Three AA cells keep a robot's position counters alive while its controller is off. They sit on a small circuit board that should come out with the lid above it, so that cells can be changed on a bench. Datum: middle of the lid's joint face, x across, y along, z up.

- The box below has an opening of 48 × 236 mm and M5 threads at (±30, ±133) and (±30, 0), 10 deep.
- A gasket, 0.8 mm when squeezed, lies between.
- Board: 42 × 190 × 1.6 mm, with M3 screws at (±16, ±90) and (±16, −22). The cells, 14.5 mm thick, hang from its underside and must stay above the joint face.
- No hole may lead from outside to the board.
- Coolant splash; people may lean on it.
- 400 a year.

The cells set the height. The board screws against bosses that end 18 mm above the joint, so its underside is at 16.4 and the cells end about 2 mm above the face. M3 threads 7 deep, with their drill's run-out, end at 26.5. At 31 mm high, the lid keeps 4.5 mm of closed metal over them.

I cast it in A356: one sand casting gives the box shape, the six board bosses and solid seats for the screws, and stands being leaned on. The outside is 78 × 290 mm with draft and rounded edges. The roof is 5 mm and the long walls 7 to 8. The ends stay solid for 27 mm, where the corner screws pass; the two middle screws have bosses of their own.

All six screws go in from above, in counterbores 4 deep, outside the gasket's inner edge. Only the joint face, holes and threads are machined.

The part in build123d (millimetres):

```python
"""Battery lid."""

import math
from functools import cache
from typing import NamedTuple
from build123d import *

X, Y, Z = Vector(1, 0, 0), Vector(0, 1, 0), Vector(0, 0, 1)
PITCH = {3: 0.5, 4: 0.7, 5: 0.8, 6: 1.0, 8: 1.25, 10: 1.5, 12: 1.75, 16: 2.0}
FINE_PITCH = {10: 1.0, 16: 1.5, 20: 1.5}  # for fine threads, of which this lid has none
CLEARANCE = {3: 3.4, 4: 4.5, 5: 5.5, 6: 6.6, 8: 9, 10: 11, 12: 13.5, 16: 18}
COUNTERBORE = {5: 9.5, 6: 11, 8: 14, 10: 17, 12: 20}
STOCK = 3  # cast on every face that is machined
DRAFT = 1.2  # degrees, where a pad is given no other; the lid's walls have 2 outside and 3 inside


def polar(radius, angle):
    return radius * math.cos(math.radians(angle)), radius * math.sin(math.radians(angle))


def ring(count, circle, phase=0.0):
    return [polar(circle / 2, phase + 360 * k / count) for k in range(count)]


def corners(width, height, at=(0, 0)):
    return [(at[0] + u * width / 2, at[1] + v * height / 2) for u, v in ((-1, -1), (1, -1), (1, 1), (-1, 1))]


def facing(normal, origin=(0, 0, 0)):
    return Plane(origin, x_dir=Y if abs(normal.X) > 0.99 else X, z_dir=normal)


def spun(at, angle):
    return Plane(at.location * Rot(0, 0, angle))


def moved(at, x, y):
    return Plane(at.location * Pos(x, y))


class Holes(NamedTuple):
    """Holes that go into the plane `at`, whose z points out of the metal. kind: drilled, reamed or tapped; sink: a counterbore's diameter and depth; beyond: how far the drill goes on under a thread."""
    at: Plane
    points: list
    d: float
    depth: float
    kind: str = "drilled"
    through: bool = False
    sink: tuple = ()
    beyond: float = None
    fine: bool = False

    @property
    def pitch(self):
        return (FINE_PITCH if self.fine else PITCH).get(self.d, 0)

    @property
    def drill(self):
        return {"drilled": self.d, "reamed": round(self.d - 0.2, 1)}.get(self.kind) or round(self.d - self.pitch + 0.01, 1)

    @property
    def drilled(self):
        usual = 0 if self.through else {"drilled": 0, "reamed": 1}.get(self.kind, 3 * self.pitch)
        return self.depth + (usual if self.beyond is None else self.beyond)


LID_AT, LID, LID_WINDOW = facing(Z, (278, 0, 196)), (78, 290, 31, 5), (48, 236)  # width, length, height, wall
LID_THREADS = Holes(LID_AT, [*corners(60, 266), *ring(2, 60)], 5, 10, "tapped")
LID_HOLES = Holes(facing(Z, (0, 0, LID[2])), LID_THREADS.points, CLEARANCE[5], LID[2], through=True, sink=(COUNTERBORE[5], 4))
BOARD_HOLES = [*corners(32, 180), (-16, 22), (16, 22)]
BOARD_THREADS = Holes(facing(-Z, (0, 0, 18)), BOARD_HOLES, 3, 7, "tapped")
COVER_SPAN = 385


def revolved(points, at=Plane.XY, radius=0, angle=360):
    """A solid about the z of `at`, from (r, z) points; corners off the axis are rounded."""
    with BuildPart() as part:
        with BuildSketch(Plane.XZ) as section:
            Polygon(*points, align=None)
            if radius:
                fillet([v for v in section.vertices() if v.X > 1e-6], radius)
        revolve(axis=Axis.Z, revolution_arc=angle)
    return at.location * part.part


def prism(points, height, at=Plane.XY, corner=0, edge=0, draft=DRAFT):
    """A pad that rises from `at` with draft (a negative height goes down), with round corners and a round far edge."""
    with BuildPart() as part:
        with BuildSketch() as outline:
            Polygon(*(points if sum(a[0] * b[1] - a[1] * b[0] for a, b in zip(points, points[1:] + points[:1])) > 0 else points[::-1]), align=None)
            if corner:
                fillet(outline.vertices(), corner)
        extrude(amount=abs(height), taper=draft)
        if edge:
            fillet(part.faces().sort_by(Axis.Z)[-1].edges(), edge)
    return at.location * (part.part if height > 0 else part.part.mirror(Plane.XY))


def oval(radius, start, end, at=Plane.XY, span=COVER_SPAN, draft=0):
    """A pad with the outline of a slot: two half rounds `span` apart, the first about the origin of `at`."""
    with BuildPart() as part:
        with BuildSketch(Plane.XY.offset(start)):
            with Locations((span / 2, 0)):
                SlotCenterToCenter(span, 2 * radius)
        extrude(amount=end - start, taper=draft)
    return at.location * part.part


def drill(*patterns):
    cutters = []
    for holes in patterns:
        over = 1 if holes.through else 0
        steps = [(holes.d, holes.depth + over), (holes.drill, holes.drilled + over)]
        if holes.sink:
            steps.insert(0, holes.sink)
        points, depth = [(0, 1)], -1
        for diameter, to in steps:
            if to > depth:
                points += [(diameter / 2, -depth), (diameter / 2, -to)]
                depth = to
        point = 0.3 * holes.drill * (holes.fine and not holes.through)  # a blind hole with a fine thread ends in the drill's point
        cutter = revolved([*points, (0, -depth - point)])
        cutters += [holes.at.location * Pos(*place) * cutter for place in holes.points]
    add(cutters, mode=Mode.SUBTRACT)


@cache
def lid_casting():
    width, length, height, wall = LID
    with BuildPart() as pocket:
        add(prism(corners(width - 2 * wall - 4, LID_WINDOW[1]), height - wall + STOCK + 1, Plane.XY.offset(-STOCK - 1), 10, 3, 3))
        add([revolved([(0, 0), (5, 0), (6, -12), (0, -12)], moved(BOARD_THREADS.at, *point)) for point in BOARD_THREADS.points], mode=Mode.SUBTRACT)
        add([oval(7.5, 0, height + STOCK + 2, spun(moved(Plane.XY.offset(-STOCK - 2), x, 0), 180 * (x < 0)), 10, -1) for x, y in LID_HOLES.points if abs(y) < 1], mode=Mode.SUBTRACT)
    with BuildPart() as part:
        add(prism(corners(width, length), height + STOCK, Plane.XY.offset(-STOCK), 10, 4, 2))
        add(pocket.part, mode=Mode.SUBTRACT)
    return part.part


with BuildPart() as part:
    add(lid_casting())
    split(bisect_by=Plane.XY)
    drill(LID_HOLES, BOARD_THREADS)

result = part.part
```
